- Protects the guide sensor of a floor cart from dust and knocks, and holds it at a steady height over a magnetic strip.
- Datum: middle of the case in plan; x right, y to the rear; heights from the floor.
- Sensor board: 88 x 26 x 1.6 mm, centred, underside 25 mm up. Screws at x ±39, y 6. Parts below it need 5 mm.
- Its socket is in the middle of the rear edge, 17.4 mm wide and 6.1 mm high above the board. The plug comes from the rear.
- A flat metal lid, 108 mm wide, lies 34.5 mm up, with screws at x ±49.5, y 0.
- Nothing lower than 15 mm. The front panel is at y -19.5.
- Non-magnetic. 300 a year.

300 a year is too few for a mould, so the case is printed in PETG, which is tough and doesn't affect the field. It prints open side up and needs no supports.

Outside it measures 108 x 31 x 17.5 mm, so its bottom runs 17 mm above the floor. Floor and long walls are 2 mm thick. The pocket is 89 x 27 mm, half a millimetre larger than the board all round.

Two 7 mm bosses lift the board 6 mm off the pocket's floor, which leaves room for the parts under it. The ends are 9.5 mm of solid material, so the lid's screws get 9 mm deep pilot holes with walls round them. All pilots are 2.3 mm, for 2.9 mm tapping screws straight into the plastic.

A 20 mm gap in the rear wall, open to the top, lets the plug in.

The part in CadQuery (millimetres):

```python
"""Sensor case. z = 0 is its bottom, 17 mm above the floor."""

import cadquery as cq

LEAD = 0.5  # chamfer round the bottom's outer edge
PCB_T = 1.6
PCB_R = 2
SENSOR_BOARD, SENSOR_HOLES = (88, 26), (78, 6)
CASE, CASE_WALL, CASE_BOSS, CASE_BOSS_H, CASE_SCREWS, PILOT_D = (108, 31, 17.5), 2, 7, 8, 99, 2.3
CENTRED = (True, True, False)
SIDES = (-1, 1)
SENSOR_SCREWS = [(s * SENSOR_HOLES[0] / 2, SENSOR_HOLES[1]) for s in SIDES]
LID_SCREWS = [(s * CASE_SCREWS / 2, 0) for s in SIDES]

case = cq.Workplane("XY").box(*CASE, centered=CENTRED).edges("|Z").fillet(3)
case = case.faces("<Z").edges().chamfer(LEAD)

pocket = (
    cq.Workplane("XY", origin=(0, 0, CASE_WALL))
    .box(SENSOR_BOARD[0] + 1, SENSOR_BOARD[1] + 1, CASE[2], centered=CENTRED)
    .edges("|Z")
    .fillet(PCB_R)
)
bosses = (
    cq.Workplane("XY", origin=(0, 0, CASE_WALL))
    .pushPoints(SENSOR_SCREWS)
    .circle(CASE_BOSS / 2)
    .extrude(CASE_BOSS_H - CASE_WALL)
)
case = case.cut(pocket).union(bosses)

case = (
    case.copyWorkplane(cq.Workplane("XY", origin=(0, 0, CASE_BOSS_H)))
    .pushPoints(SENSOR_SCREWS)
    .hole(PILOT_D, CASE_BOSS_H - 1)
)
case = (
    case.copyWorkplane(cq.Workplane("XY", origin=(0, 0, CASE[2])))
    .pushPoints(LID_SCREWS)
    .hole(PILOT_D, 9)
)

plug = cq.Workplane("XY", origin=(0, CASE[1] / 2, CASE_BOSS_H + PCB_T)).box(
    20, 3 * CASE_WALL, CASE[2], centered=CENTRED
)
case = case.cut(plug)  # way for the plug

result = case
```
